A centrifuge lid turns 80° on this pin, opened and shut many times a day. Measured from the middle of the hinge, the fixed bracket's ears span 77 to 80 mm on each side and the lid's ears 81.9 to 83.9 mm, with a plastic washer between them; ears have 8.2 mm holes and washers 8.4 mm. Between the fixed ears the pin also carries a loose sleeve of 8.2 mm bore, on which the lid's springs sit. The pin is pushed in from one side once everything is lined up, and it has to come out again for service. At worst the open lid is pulled back with 100 N at its front edge, 311 mm from the pin, while its tail bears on the fixed ears 14 mm beyond the pin, and the whole load on the pin lands on one lid ear. The hinge sits outside the case, where it is wiped with ethanol. We need 3,000 a year.

Strength doesn't decide this pin. Pulled back against its stop, the open lid works as a lever: 100 N x 311 / 14 makes 2,220 N at the stop, so the pin takes 2,320 N. With all of it on one lid ear, 4.4 mm from the middle of the fixed ear, the bending moment is 10,200 N mm, or 203 MPa in an 8 mm round. Drawn free-cutting steel of this size yields at about 440 MPa. The diameter follows from the 8.2 mm holes and gives the ears a smooth bearing.

Because it goes in from one side through four ears, two washers and a sleeve, it keeps one diameter from end to end and has no head. Both ends have a 0.5 mm chamfer to find the holes.

A groove at each end, 6 mm in diameter and 0.75 mm wide, takes a standard retaining clip. The grooves start 84.2 mm from the middle, 0.3 mm outside the lid's ears, so the clips don't pinch the hinge. They also lie outside the loaded length. Overall the pin is 175.8 mm long.

It is turned at both ends from drawn free-cutting steel bar and zinc plated against wiping.

The model, in build123d:

```python
"""Hinge pin."""

from build123d import *

LID_T = 2
HINGE_D = 8
EAR_X = 80
WASHER_T = 1.6
EAR_PLAY = 0.3
LID_EAR_X = EAR_X + WASHER_T + EAR_PLAY
CLIP_X, CLIP_GROOVE = LID_EAR_X + LID_T + EAR_PLAY, (6, 0.75)


def turned(points, rounds=()):
    """A half section (r, z) revolved about z."""
    with BuildPart() as body:
        with BuildSketch(Plane.XZ) as half:
            Polygon(*points, align=None)
            for corner, radius in rounds:
                fillet(half.vertices().sort_by_distance((*points[corner], 0))[0], radius)
        revolve(axis=Axis.Z)
    return body.part


r, (groove, wide) = HINGE_D / 2, CLIP_GROOVE
end = [(r, CLIP_X), (groove / 2, CLIP_X), (groove / 2, CLIP_X + wide), (r, CLIP_X + wide), (r, CLIP_X + 3.2), (r - 0.5, CLIP_X + 3.7), (0, CLIP_X + 3.7)]

result = turned([(r, -z) for r, z in end[::-1]] + end)
```
